On a manipulator's vertical slew spindle this piece carries the whole turning head, and sits on a 100 mm seat above a 150 mm shoulder. The head's foot plate lies on top and is held by four M16 screws from above, on a 200 mm circle at 45 degrees to the arm, while a brake bracket hangs below on two M8 screws, 108 mm behind the spindle's axis and 20 mm to either side. The arm tips the joint forward with 3.9 kN m; 60 are needed a year, for indoor use.

The tipping moment decides the thickness. If the head levers about the front edge of a 260 mm flange, each of the two rear screws pulls 8.9 kN. They stand 25 mm outside the shoulder, so each bends the ring by 223 N m. Spread over a strip 65 mm wide and 20 mm thick, that is about 50 MPa. The front edge works harder: the pull of all four screws presses it down with 23 kN, 55 mm outside the shoulder, and bends the ring there by 1.27 kN m. Over a strip 110 mm wide that is about 174 MPa, half the yield of S355, so the thickness holds. Twenty millimetres also gives the M16 threads 1.25 diameters of steel.

It is a plasma-cut ring turned on both sides, with a bore that slides on the spindle's seat before welding. The heat will pull it, so the top face is finished square to the spindle afterwards. The screw holes are only piloted before welding, and drilled out and tapped last. All four rims carry a 1 mm chamfer, which leads the spindle in and leaves no sharp edge.

CAD program (build123d, mm):

```python
"""Spindle flange."""

from math import cos, hypot, radians, sin
from build123d import *

LINK = 1500
EDGE = 0.5
LEAD = 1
FLANGE_T = 20
SPINDLE_PILOT = 100
SPINDLE_FLANGE_D = 260
HEAD_PCD = 200
BRACKET_SCREW = (108, 20)
SIDES = (-1, 1)


def circle_of(pcd, count, first=0):
    return [(pcd / 2 * cos(radians(first + 360 * k / count)), pcd / 2 * sin(radians(first + 360 * k / count))) for k in range(count)]


def half_section(*corners):
    """Sketch of a turned piece from (radius, z) corners; a third number chamfers that corner."""
    points = []
    for k, (r, z, *size) in enumerate(corners):
        for other in (corners[k - 1], corners[(k + 1) % len(corners)]) if size else ():
            step = size[0] / hypot(other[0] - r, other[1] - z)
            points.append((r + (other[0] - r) * step, z + (other[1] - z) * step))
        points += [] if size else [(r, z)]
    with BuildSketch(Plane.XZ) as sketch:
        Polygon(*points, align=None)
    return sketch.sketch


def ring_section(outer, inner, length, edge=EDGE, z=0):
    inside = (edge,) if inner else ()
    return half_section((inner / 2, z, *inside), (outer / 2, z, edge), (outer / 2, z + length, edge), (inner / 2, z + length, *inside))


def holes(places, d):
    """Through holes along z."""
    with Locations(*places):
        Cylinder(d / 2, 2 * LINK, mode=Mode.SUBTRACT)


HEAD_SCREWS = circle_of(HEAD_PCD, 4, 45)
BRACKET_SCREWS = [(BRACKET_SCREW[0], s * BRACKET_SCREW[1]) for s in SIDES]

with BuildPart() as part:
    revolve(ring_section(SPINDLE_FLANGE_D, SPINDLE_PILOT, FLANGE_T, LEAD), Axis.Z)
    holes(HEAD_SCREWS, 16)
    holes(BRACKET_SCREWS, 8)

result = part.part
```
